Four spray nozzles hang below the motors of a crop-spraying drone, each on a stem. The liquid comes by a separate hose.

- Above: an M8 thread in the flat underside of the motor's cover, 8.8 mm deep.
- Below: a nozzle with an M8 thread 10 mm deep. Its top face belongs 128 mm under the cover, and its tip is 57 mm lower.
- The flat spray must be turned to the right heading and stay there, wherever the threads happen to end.
- Crop brushing past pushes with up to 20 N sideways at the nozzle's tip.
- Spray chemicals and daily rinsing.
- 1,200 a year.

The nozzle's heading cannot be left to where a thread runs out. The lower stud is therefore 16 mm long: 8 mm goes into the nozzle, 4 mm takes a thin locknut, and 4 mm stays free for adjustment. The upper stud is 8 mm and pulls up against a shoulder.

The body is a solid 12 mm bar, 120 mm between shoulders, turned from 6061-T6 and anodised all over, threads included: bare aluminium under a stainless locknut would corrode in the spray and seize. A 10 µm coat adds about 0.02 mm to a thread's pitch diameter, so the threads are cut that much smaller. The weakest place is the thread relief at the upper shoulder, 6.2 mm across. There 20 N x 185 mm = 3.7 N m gives 158 MPa, against a yield of about 276.

A round bar offers no grip for a spanner, so a 4 mm cross hole near the lower end takes a tommy bar.

The model, in build123d:

```python
"""Nozzle stem. The lower stud is long enough for the nozzle to be turned into line and locked by its nut."""

import math
from build123d import *

STEM_D = 12
STEM_L = 120
STEM_STUD = 8
STEM_TAIL = 16


def sin(a):
    return math.sin(math.radians(a))


def tan(a):
    return math.tan(math.radians(a))


def outline(corners, plane=Plane.XY):
    """A face through corners (x, y) or (x, y, radius)."""
    points, turns = [Vector(*c[:2]) for c in corners], []
    for k, c in enumerate(corners):
        p, r = points[k], c[2] if len(c) > 2 else 0
        a, b = (points[k - 1] - p).normalized(), (points[(k + 1) % len(points)] - p).normalized()
        half = a.get_angle(b) / 2
        turns.append((p + a * r / tan(half), p + (a + b).normalized() * (r / sin(half) - r), p + b * r / tan(half)) if r else (p,))
    edges = []
    for here, there in zip(turns, turns[1:] + turns[:1]):
        if len(here) > 1:
            edges.append(Edge.make_three_point_arc(*here))
        if (there[0] - here[-1]).length > 1e-6:
            edges.append(Edge.make_line(here[-1], there[0]))
    face = Face(Wire(edges))
    return plane * (face if face.normal_at().Z > 0 else -face)


def rod(start, end, d, mode=Mode.ADD):
    """A round boss or hole from point to point."""
    way = Vector(end) - Vector(start)
    add(Solid.make_cylinder(d / 2, way.length, Plane(start, z_dir=way)), mode=mode)


def bore(start, end, d):
    rod(start, end, d, Mode.SUBTRACT)


def turned(profile, mode=Mode.ADD):
    """Revolves corners (radius, z) about z."""
    revolve(outline(profile, Plane.XZ), Axis.Z, mode=mode)


STEM_RELIEF, STEM_ROOT = 2.5, 0.9
STEM_KEY, STEM_KEY_Z = 4, 10 - STEM_L  # for a tommy bar

r, s, c = STEM_D / 2, STEM_STUD / 2, STEM_ROOT
upper, lower = ([(0, n), (s - c, n), (s, n - c), (s, STEM_RELIEF), (s - c, STEM_RELIEF), (s - c, 0), (r - 0.3, 0), (r, -0.3)] for n in (STEM_STUD, STEM_TAIL))
with BuildPart() as part:
    turned([*upper, *[(x, -STEM_L - z) for x, z in reversed(lower)]])
    bore((0, -r, STEM_KEY_Z), (0, r, STEM_KEY_Z), STEM_KEY)

result = part.part
```
